A small robot shows its state by one soft dot of light at the top of its dark face. Please design the piece that brings the light out.

Datum: the back of the face's window, z forward, on the dot's axis. The window is 1.5 mm thick with a hole that widens from 2.12 mm at the back to 2.17 mm at the front. Behind it lies a black plate with a pocket 3.75 mm across and 0.65 deep, then a bore of 2.7 mm. The lamp sits on a board whose surface is at z -1.5.

The piece goes in from the front before the window is bonded on. It must not fall out or be pushed in by a claw, and the dot should look even from the side too. We build 30,000 robots a year.

The dot should glow evenly, so the piece is milky polycarbonate, which scatters the light, and it is injection moulded.

A stem 2.0 mm across fills the window's hole with 0.06 mm of play all round at the back and 0.085 mm at the front, and ends flush with its front, 1.5 mm up. Its front edge is bevelled by 0.2 mm. A flange 3.6 mm across and 0.6 thick lies in the pocket. The window stops it from coming out, and the pocket's floor stops a claw from pushing it in. No glue is needed, which keeps the light's path clean.

The flange has a flat 1.2 mm from the axis. The mould feeds the piece there, and the gate's stub stays inside the pocket's round. The stem, with its radius of 1.0 mm, stays whole.

The part in build123d (millimetres):

```python
"""Status light pipe. Its origin is at the window's back, which traps its flange in the black plate's pocket. The flange has a flat for the gate's stub."""

from build123d import *

GATE_ROOM = 0.6
PANE_T = 1.5
DOT_D = 2.0
DOT_FLANGE = (3.6, 0.6)


def turned(*points):
    """A body of revolution about z, through (radius, z) corners."""
    with BuildPart() as body:
        with BuildSketch(Plane.XZ):
            Polygon(*points, align=None)
        revolve(axis=Axis.Z)
    return body.part


r, (flange, thick) = DOT_D / 2, DOT_FLANGE
with BuildPart() as pipe:
    add(turned((0, -thick), (flange / 2, -thick), (flange / 2, 0), (r, 0), (r, PANE_T - 0.2), (r - 0.2, PANE_T), (0, PANE_T)))
    split(bisect_by=Plane.YZ.offset(flange / 2 - GATE_ROOM), keep=Keep.BOTTOM)

result = pipe.part
```
